Bare fingers lift a 0.4 kg iron lid by this knob while the water under it boils. It stands on a flat 21 mm across at the centre of the lid, and a handle grip crosses 60 mm above that flat, with 30 mm to be kept free for fingers. A stainless M5 x 35 carriage bolt, with a domed head 13 mm across and 3 high and a neck 5 mm square and 3.5 long, comes down through the knob and the 5 mm lid to a 1.2 mm washer and a 4.7 mm nut, which is tightened from below with nothing holding the head; 20,000 are needed a year.

Fingers need an insulator, so the knob is beech, turned from dowel with the grain upright and then varnished.

The foot is 21 mm across to fill the lid's flat. From there the side flares to 31 mm at a rounded crown, which gives the fingers an edge to pull on. The top slopes in to a flat 20 mm across, which leaves 3 mm of wood round a 14 mm counterbore for the 13 mm bolt head; a 15 mm flat would leave 0.5 mm.

The height of 21 mm keeps 39 mm free under the handle, as the bolt head is sunk.

A 5.5 mm bore clears the bolt. At its top, in the floor of the counterbore, a recess 5.1 mm square and 4 deep takes the bolt's neck and stops it from turning while the nut is tightened. Bore and counterbore are left bare, so steam can reach the wood there.

A bolt head left bare on the top would burn: the bolt carries heat up from the lid, right to where fingers close over the knob. By estimate the head reaches 70 to 90 °C in a long boil, and steel that hot burns skin within a second or so. So the counterbore is 8 mm deep, which sinks the 3 mm head under 1 mm of air and a beech plug 4 mm thick. The plug is a piece of its own, 14 mm across, with its grain upright like the knob's. It is fixed flush with the top once the nut is tight, with a waterproof glue good for 100 °C.

The sunk head would bring the nut to the very end of the M5 x 35 bolt's thread. The bolt's designer is therefore asked for an M5 x 30, which ends 6 mm past its nut: 30 - 13 - 5 - 1.2 - 4.7.

The part in CadQuery (millimetres):

```python
"""Knob."""

import cadquery as cq

KNOB_FOOT, KNOB_WAIST, KNOB_CROWN, KNOB_TOP = (10.5, 0), (11, 4), (16.5, 14), (10, 21)
KNOB_COVE, KNOB_EDGE = 10, 4
KNOB_H = KNOB_TOP[1]
BOLT_HOLE, BOLT_SQUARE, BOLT_SQUARE_H = 5.5, 5.1, 4
HEAD_BORE, HEAD_BORE_H = 14, 8  # sinks the bolt's head under a glued beech plug 4 thick


def corner(point):
    return cq.selectors.NearestToPointSelector((*point, 0))


def knob_section():
    return (
        cq.Sketch()
        .polygon([(0, 0), KNOB_FOOT, KNOB_WAIST, KNOB_CROWN, KNOB_TOP, (0, KNOB_H), (0, 0)])
        .vertices(corner(KNOB_WAIST))
        .fillet(KNOB_COVE)
        .reset()
        .vertices(corner(KNOB_CROWN))
        .fillet(KNOB_EDGE)
        .reset()
    )


knob = (
    cq.Workplane("XZ")
    .placeSketch(knob_section())
    .revolve(360, (0, 0, 0), (0, 1, 0))
    .faces(">Z")
    .workplane(origin=(0, 0, KNOB_H))
    .cboreHole(BOLT_HOLE, HEAD_BORE, HEAD_BORE_H)
    .faces(">Z")
    .workplane(offset=-HEAD_BORE_H, origin=(0, 0, KNOB_H))
    .rect(BOLT_SQUARE, BOLT_SQUARE)
    .cutBlind(-BOLT_SQUARE_H)
)

result = knob
```
